- Job: cross rail at the mouth of a tray lift. It ties two posts together and holds the bearings of two upright stop bars.
- Datum: middle of the rail, on its top face.
- Posts: 50 mm square, with inner faces 370 mm to each side.
- Bearings: acetal bushes pressed in from above, axes vertical, 258 mm to each side. The body is 25.1 mm across and 50 mm long, under a 36 mm flange. They go in after the frame is welded.
- Load: a docked rack pushes level against the rail with up to 750 N, at worst in the middle.
- Bakery air, wiped down daily.
- 40 a year.

The rail needs two things: stiffness against a level push, and a long seat for each bush. A 50 x 50 x 2 mm tube in 304 gives both. The bush passes through both walls, so it is held at two places 48 mm apart without any added boss.

As a simple beam, 750 N in the middle of 740 mm gives 139 N·m. Over a section modulus of about 5,700 mm³ that is 24 MPa.

The tube is sawn to 740 mm to fit between the posts. Each 25 mm hole is reamed through both walls on one axis, which leaves 0.1 mm of press for the acetal. The holes lie in the top and bottom walls, near the neutral axis for a level push, so they cost little strength. They also let the air out during welding, so the rail needs no separate vent.

The part in FreeCAD (millimetres):

```python
"""Gate rail. y runs along it and z up; the origin is the middle of the tube, 25 mm below the brief's datum."""

import FreeCAD as App
import Part
from FreeCAD import Vector

NZ = Vector(0, 0, -1)
SIDES = (-1, 1)  # front, rear

TUBE = 50
WALL = 2
TOWER_W = 840
GATE_Y, BUSH_D = 258, 25
LENGTH = TOWER_W - 2 * TUBE


def rounded_bar(w, r):
    """A square bar along y, centred on the origin, with its long edges rounded."""
    bar = Part.makeBox(w, LENGTH, w, Vector(-w / 2, -LENGTH / 2, -w / 2))
    long_edges = [e for e in bar.Edges if e.BoundBox.YLength > LENGTH / 2]
    return bar.makeFillet(r, long_edges)


part = rounded_bar(TUBE, 2 * WALL).cut(rounded_bar(TUBE - 2 * WALL, WALL))
for s in SIDES:
    part = part.cut(Part.makeCylinder(BUSH_D / 2, TUBE, Vector(0, s * GATE_Y, TUBE / 2), NZ))

result = part
Part.show(result)
```
